- One of a pair that holds the first servo of a column-mounted robot arm by its flanks. 20 are needed a year.
- Datum: the servo's axis on the front face of the head plate; x sideways, y up, z outward.
- Head plate: 76.2 mm wide, 53 mm high, with M3 threads 6.5 mm deep at x = 34.5, y = 0, ±9.5 and ±19.
- Servo: flat flank at x = 27. M3 threads in rows at y = ±18, every 12 mm from z = 23.9 to 95.9.
- A support lies under the servo at y = −27. The arm's fork turns beyond z = 129.9.
- The pair takes 37 N m of tipping at the head plate and 62 N m of peak torque about z.
- Indoors, dry. The same piece must serve left and right.

The servo must be held along its length, because the whole arm hangs in front of it. An angle does this: a flange on the head plate and a leg along the flank. I mill it from 6061 in one piece, so the corner between the two is solid.

The leg is 4 mm thick, 53 mm high and reaches 102 mm out, far enough for all seven pairs of case threads. Its half of the tipping moment gives 18,500 / (4 × 53² / 6) = 10 MPa at the root.

The flange is 9 mm thick and ends flush with the head plate at x = 38.1. Its five screws share the peak torque: 62 / 0.069 / 5 = 180 N each. At x = 34.5 a 5.5 mm cap head clears the leg by 0.75 mm.

The holes are symmetrical about y = 0, so the bracket turned half round fits the other side.

The part in CadQuery (millimetres):

```python
"""Shoulder bracket. x out from the servo's middle, y up, z out from the head plate."""

import cadquery as cq

M3_CLEAR = 3.4
SERVO_200 = 126
SERVO_100 = 108
LARGE = dict(side=54, row=18, first=10)
HOLE_PITCH = 12


def hole_depths(size, length):
    """How far behind the horn's face the case has its pairs of holes."""
    return [size["first"], *range(size["first"] + 2 * HOLE_PITCH, length - 2, HOLE_PITCH)][:9 if length > SERVO_100 else 7]


COLUMN = 76.2
HEAD_HIGH, HEAD_THICK = 53, 12
BRACKET_FLANGE, BRACKET_LEG, BRACKET_LONG = 9, 4, 102
BRACKET_SCREWS = [(34.5, 9.5 * k) for k in range(-2, 3)]
HORN_OUT = 180  # from the column's middle to the first horn
BRACKET_HOLES = [(y, HORN_OUT - COLUMN / 2 - HEAD_THICK - depth) for depth in hole_depths(LARGE, SERVO_200)[1:8] for y in (-LARGE["row"], LARGE["row"])]

inner, outer = LARGE["side"] / 2, LARGE["side"] / 2 + BRACKET_LEG
result = (
    cq.Workplane("XZ")
    .polyline([(inner, 0), (COLUMN / 2, 0), (COLUMN / 2, BRACKET_FLANGE), (outer, BRACKET_FLANGE), (outer, BRACKET_LONG), (inner, BRACKET_LONG)])
    .close()
    .extrude(HEAD_HIGH / 2, both=True)
    .copyWorkplane(cq.Workplane("XY", origin=(0, 0, BRACKET_FLANGE)))
    .pushPoints(BRACKET_SCREWS)
    .hole(M3_CLEAR)
    .copyWorkplane(cq.Workplane("YZ", origin=(outer, 0, 0)))
    .pushPoints(BRACKET_HOLES)
    .hole(M3_CLEAR, BRACKET_LEG)
)
```
